A motorcycle rider stands on this peg, 900 N at its middle, in rain and grit. Its inner end is pulled against a washer of 27 mm outside diameter by an M10 bolt that stands 19.4 mm out of the washer. The bolt is turned from the far side, so the peg must be held meanwhile. The outer end receives a replaceable cap, 26.5 mm across, on an M16 stud 20 mm long. Without the cap the peg should be 60 to 80 mm long and no more than 31 mm thick, and a boot sole must not slide along it. Each motorcycle has two, which makes 1,200 a year.

A bar of 6061-T6 is turned to 28 mm diameter and 69 mm length, knurled on the tread, then anodised. The inner 15 mm is a 24 mm neck with two milled flats for a 21 mm spanner, which hold the peg while the bolt is tightened.

Bending is greatest near the inner end of the flats: 900 N × 32.5 mm = 29 N·m. Counted as a 21 mm round with a 10 mm hole, that section sees 34 MPa, against a yield of 276 MPa.

The M10 thread is 24 mm deep and the M16 thread also 24 mm, in drillings of 29 and 33 mm. Their drill points stay about 3 mm apart.

Four grooves, 0.6 mm deep, and a 2.5 mm deep cove near the outer end give the sole edges to catch. The cove leaves 3.5 mm of metal over the M16 thread. The grooves are only 0.8 mm wide, and on a smooth tread between them a wet sole could still slide. So the 28 mm tread is diamond knurled, at 1.6 mm pitch, before the peg is anodised. Rolling the knurl swells the tread by about 1 mm, to 29 mm, which the 31 mm limit allows. The program gives the knurl as a note and doesn't draw it.

The part in CadQuery (millimetres):

```python
"""Footpeg; the 28 mm tread gets a diamond knurl of 1.6 mm pitch before anodising, noted here and not drawn."""

import math
import cadquery as cq

PEG_D, PEG_L, NECK_D, NECK_L = 28, 69, 24, 15
PEG_FLATS, PEG_FLATS_Z = 21, (2, 11)  # 21 mm spanner
NECK_COVE = (13, 2, 1)  # place, radius, depth
END_COVE = (61.5, 5, 2.5)
RING_PITCH, RING_W, RING_DEPTH = 8.5, 0.8, 0.6
RINGS = [NECK_L + RING_PITCH * i for i in range(1, 5)]
CAP_STUD_D = 16
PEG_THREAD = (10, 24, 29)
CAP_THREAD = (CAP_STUD_D, 24, 33)
TAP_DRILL = {4: 3.3, 6: 5, 8: 6.8, 10: 8.5, 16: 14}


def drilled(d, depth, core=None):
    """A blind hole from z = 0 upward, ending in the point of a 140 degree drill; core: (d, depth) of the drill beyond a thread or seat."""
    core_d, core_depth = core or (d, depth)
    step = [(d / 2, depth), (core_d / 2, depth)] if core else []
    return (
        cq.Workplane("XZ")
        .polyline([(0, 0), (d / 2, 0), *step, (core_d / 2, core_depth), (0, core_depth + core_d / 2 * math.tan(math.radians(20)))])
        .close()
        .revolve(360, (0, 0, 0), (0, 1, 0))
    )


def tapped(size, depth, drill_depth):
    return drilled(size, depth, (TAP_DRILL[size], drill_depth))


def cove(d, z, radius, depth):
    return (
        cq.Workplane("XZ")
        .moveTo(d / 2 - depth + radius, z)
        .circle(radius)
        .revolve(360, (0, 0, 0), (0, 1, 0))
    )


def ring(outer, inner, length, z=0):
    return cq.Workplane("XY", origin=(0, 0, z)).circle(outer / 2).circle(inner / 2).extrude(length)


peg = (
    cq.Workplane("XZ")
    .polyline([(0, 0), (NECK_D / 2 - 0.5, 0), (NECK_D / 2, 0.5), (NECK_D / 2, NECK_L), (PEG_D / 2, NECK_L + (PEG_D - NECK_D) / 2),
               (PEG_D / 2, PEG_L - 0.5), (PEG_D / 2 - 0.5, PEG_L), (0, PEG_L)])
    .close()
    .revolve(360, (0, 0, 0), (0, 1, 0))
    .cut(cove(NECK_D, *NECK_COVE))
    .cut(cove(PEG_D, *END_COVE))
)
for z in RINGS:
    peg = peg.cut(ring(PEG_D + 1, PEG_D - 2 * RING_DEPTH, RING_W, z))

flats = (
    cq.Workplane("XY", origin=(0, 0, PEG_FLATS_Z[0]))
    .rarray(1, PEG_FLATS + 4, 1, 2)
    .box(PEG_D, 4, PEG_FLATS_Z[1] - PEG_FLATS_Z[0], centered=(True, True, False))
)
peg = (
    peg.cut(flats)
    .cut(tapped(*PEG_THREAD))
    .cut(tapped(*CAP_THREAD).rotate((0, 0, 0), (1, 0, 0), 180).translate((0, 0, PEG_L)))
)

result = peg
```
